- Pressure tube of a double-acting air cylinder that drives a clamp. Dry air, 6 bar at most.
- Datum: the face that bolts to the flange, on the cylinder's axis.
- A gland spigot of 24.95 mm enters 4 mm deep and seals with an O-ring.
- The piston, for a 25 mm bore, is 9.5 mm long and travels 42.3 mm. It stops on the gland with a boss 16 mm across and 1.5 high, and at the far end on a rubber ring 24.4 x 1.5 mm.
- Four M4 screws, 19 mm apart across and 25 mm apart toward the underside, enter 8.8 mm.
- Two G1/8 ports, both on the underside, thread at least 7.4 mm deep, sealing flat at least 15 mm.
- Room: 85 mm behind the datum, 25 mm to either side of the axis, 30 mm below it. In it stand the heads of the flange's own four M4 screws, 7 mm across and 4 high, against the flange, 20.5 mm to either side of the axis and 11 mm above and below it.
- 1,000 a year.

Pressure hardly loads this piece: 0.6 MPa x 12.5 / 2 mm gives under 4 MPa in the 2 mm side walls. Screws and ports set its shape.

It is milled from 6061 bar to 29 x 32 mm, bored blind and anodised, as the piston seal rubs on the bore. The corners take the M4 threads, which leave 1.2 mm to the bore. The bore is 4 + 42.3 + 9.5 + 1.5 = 57.3 mm deep.

The rear port sits in solid metal behind the bore's floor, 63 mm from the datum, and an 8 mm throat joins them. That makes the barrel 71 mm long.

The front port has only 3.5 mm of wall, too little for its thread. A boss 15 mm across and 6.5 high gives it 7.5 mm. From there a 2.5 mm hole enters the bore just behind the spigot, where the piston's boss keeps a gap open for the air.

CAD program (FreeCAD, mm):

```python
"""Cylinder barrel. z = 0 is the face that bolts to the flange; the tube runs toward -z, and +y is the underside."""

from math import cos, radians, sin, sqrt
import FreeCAD as App
import Part
from FreeCAD import Vector

LEAD_IN = 0.3                   # chamfer at the mouth of holes
PITCH = {3: 0.5, 4: 0.7, 5: 0.8, 6: 1.0}
ROD_X = 19                      # shaft to rod axis
CRANK, LINK = 18, 19
OPENING = 105
OVER_CENTRE = 0.7               # rod travel past dead centre


def rod_pin_y(opening):
    """Where the rod pin stands when the arm is so many degrees open."""
    a = radians(90 - opening)
    return CRANK * sin(a) - sqrt(LINK ** 2 - (ROD_X - CRANK * cos(a)) ** 2)


PIN_CLOSED = CRANK + OVER_CENTRE
PIN_OPEN = rod_pin_y(OPENING)
STROKE = PIN_CLOSED - PIN_OPEN
BORE = 25
CYLINDER_M = 4
BARREL_SCREW_X = 9.5
BARREL_SCREW_Y = 12.5
BARREL_THREAD = 10
BARREL_W, BARREL_H, BARREL_L, BARREL_R, BARREL_CHAMFER, BORE_CHAMFER = 29, 32, 71, 1, 0.4, 0.5
PORT_D = 9.728
PORT_CORE = 8.8
BOSS_D, BOSS_H = 15, 6.5
OPEN_PORT_Z, OPEN_PORT_THREAD, OPEN_PORT_DEPTH, FEED_D, FEED_Z = -8, 7.5, 9, 2.5, -5.3
CLOSE_PORT_Z, CLOSE_PORT_THREAD, CLOSE_PORT_DEPTH, THROAT_D = -63, 8, 20.5, 8
SPIGOT_L = 4
PISTON_L = 9.5
BUMPER_T = 1.5
BORE_DEPTH = SPIGOT_L + STROKE + PISTON_L + BUMPER_T


def hole(d, depth, lead_in=LEAD_IN, core=None, core_depth=None):
    """The room of a hole that runs from z = 0 downward, with a chamfered mouth; a narrower core may run on below it."""
    top, down = Vector(0, 0, 0), Vector(0, 0, -1)
    room = Part.makeCylinder(d / 2, depth, top, down)
    if lead_in:
        room = room.fuse(Part.makeCone(d / 2 + lead_in, d / 2, lead_in, top, down))
    if core:
        room = room.fuse(Part.makeCylinder(core / 2, core_depth, top, down))
    return room.removeSplitter()


def drill_depth(m, thread):
    return thread + 1.6 * PITCH[m]


def tapped(m, thread):
    """A blind metric thread with its tap drill's hole."""
    return hole(m, thread, 0, round(m - PITCH[m], 2), drill_depth(m, thread))


def facing(normal, point):
    """A place on a face that looks along normal."""
    return App.Placement(point, App.Rotation(Vector(0, 0, 1), normal)).toMatrix()


under = BARREL_H / 2
underside = Vector(0, 1, 0)

barrel = Part.makeBox(BARREL_W, BARREL_H, BARREL_L, Vector(-BARREL_W / 2, -under, -BARREL_L))
barrel = barrel.makeFillet(BARREL_R, [e for e in barrel.Edges if abs(e.CenterOfMass.z + BARREL_L / 2) < 0.01])
barrel = barrel.makeChamfer(BARREL_CHAMFER, [e for e in barrel.Edges if abs(e.CenterOfMass.z + BARREL_L) < 0.01])

boss = Part.makeCylinder(BOSS_D / 2, BOSS_H, Vector(0, under, OPEN_PORT_Z), underside)
barrel = barrel.fuse(boss).removeSplitter()

barrel = barrel.cut(hole(BORE, BORE_DEPTH, BORE_CHAMFER, THROAT_D, -CLOSE_PORT_Z))
for x in (-BARREL_SCREW_X, BARREL_SCREW_X):
    for y in (-BARREL_SCREW_Y, BARREL_SCREW_Y):
        barrel = barrel.cut(tapped(CYLINDER_M, BARREL_THREAD).translated(Vector(x, y, 0)))

open_port = hole(PORT_D, OPEN_PORT_THREAD, 0, PORT_CORE, OPEN_PORT_DEPTH)
barrel = barrel.cut(open_port.transformed(facing(underside, Vector(0, under + BOSS_H, OPEN_PORT_Z))))
feed = hole(FEED_D, BOSS_H + under - BORE / 2 + 1, 0)
barrel = barrel.cut(feed.transformed(facing(underside, Vector(0, under + BOSS_H, FEED_Z))))
close_port = hole(PORT_D, CLOSE_PORT_THREAD, 0, PORT_CORE, CLOSE_PORT_DEPTH)
barrel = barrel.cut(close_port.transformed(facing(underside, Vector(0, under, CLOSE_PORT_Z))))

result = barrel.removeSplitter()
Part.show(result)
```
